We want to wire the contents of a small plastic control cabinet on the bench and then drop them in as one unit. Design the carrier. Measure from the middle of the cabinet's four bosses.

The bosses have M4 threads at ±67, ±90 mm and stand 6 mm clear of the back wall. Four more bosses, 12 mm across, take the cabinet's wall bracket; they stand 5.5 mm high, 67.5 mm to the left and 60.5 mm to the right, at ±40 mm in height. Everything goes in through a door opening of 148 × 230 mm, centred on the same point.

It carries a 24 V supply, 60 × 190 mm and 0.52 kg, centred 29.5 mm to the left, with M3 holes 44 × 180 mm apart. Beside it goes a control board, 70 × 110 mm, centred 37.5 mm to the right and 28 mm down, with M3 holes 62 × 102 mm apart; its underside must lie 8 mm in front of the bosses.

Mains earth, supply, motor and frame must meet at one bonded point. Once wired, the back can't be reached. Twenty a year.

Since nobody can hold a nut behind the plate, every thread has to belong to it. Self-clinching parts do that, and 5052-H32 sheet is soft enough for them to bite. At 1.52 mm it carries the half-kilo supply and leaves their heads free in the 6 mm behind. The bracket's bosses come within 0.5 mm of the plate, but no clinched part lies over them.

The plate is 146 × 196 mm, so it passes the 148 mm opening with 1 mm each side. Four 4.5 mm holes meet the bosses.

Eight 4.2 mm holes take the clinch nuts for the supply and the 8 mm standoffs for the board. A standoff's length includes the sheet, so the board clears the plate by 6.5 mm. A 4 mm hole near the left edge, beside the supply, takes an M4 stud on which all the earth leads meet. The metal plate is left bare, so the stud bonds to it.

Outline and boss holes are laser cut. The clinch holes are drilled, because these parts hold only in a hole of the right size.

Two of them sit nearer the plate's edge than their makers commonly ask: the right-hand standoffs, at 4.5 mm instead of about 6. The board fixes their place, and 6 mm would put the edge 74.5 mm from the middle, where the opening ends at 74. Left free, the edge would bulge and grip them less, so a close-fitting block backs it while they are pressed in.

The stud commonly needs about 7 mm. Midway between the edge and the supply it would have 6.75 mm, so it stands 7.5 mm from the edge. The 6 mm left beside the supply still take a nut driver.

The model, in CadQuery:

```python
"""Mounting plate. The origin is 3.5 mm left of the middle of the bosses; z = 0 is the plate's back, which rests on them."""

import cadquery as cq

TONGUE_U = 3.5
MOUNT_W = 146
MOUNT_H = 196
MOUNT_T = 1.52
MOUNT_SCREWS = (67, 90)
SUPPLY_AT = (-26, 0)
SUPPLY_SCREWS = (22, 90)
EARTH_AT = (-62, 20)  # 7.5 from the plate's edge, 6 from the supply
CONTROL_AT = (41, -28)
CONTROL_SCREWS = (31, 51)
CLEARANCE = {3: 3.4, 4: 4.5, 5: 5.5, 6: 6.6}
SIDES = (-1, 1)


def corners(x, y):
    return [(i * x, j * y) for i in SIDES for j in SIDES]


MOUNT_HOLES = [(TONGUE_U + u, v) for u, v in corners(*MOUNT_SCREWS)]
SUPPLY_HOLES = [(SUPPLY_AT[0] + u, SUPPLY_AT[1] + v) for u, v in corners(*SUPPLY_SCREWS)]
# The right-hand standoffs lie 4.5 from the plate's edge: a block backs it while they are pressed in
CONTROL_HOLES = [(CONTROL_AT[0] + u, CONTROL_AT[1] + v) for u, v in corners(*CONTROL_SCREWS)]
CLINCH_HOLE, STUD_HOLE = 4.2, 4

plate = (
    cq.Workplane("XY")
    .center(TONGUE_U, 0)
    .rect(MOUNT_W, MOUNT_H)
    .extrude(MOUNT_T)
    .edges("|Z")
    .fillet(5)
    .faces(">Z")
    .workplane(origin=(0, 0, MOUNT_T))
    .pushPoints(MOUNT_HOLES)
    .hole(CLEARANCE[4])
    .faces(">Z")
    .workplane(origin=(0, 0, MOUNT_T))
    .pushPoints(SUPPLY_HOLES + CONTROL_HOLES)
    .hole(CLINCH_HOLE)
    .faces(">Z")
    .workplane(origin=(0, 0, MOUNT_T))
    .pushPoints([EARTH_AT])
    .hole(STUD_HOLE)
)

result = plate
```
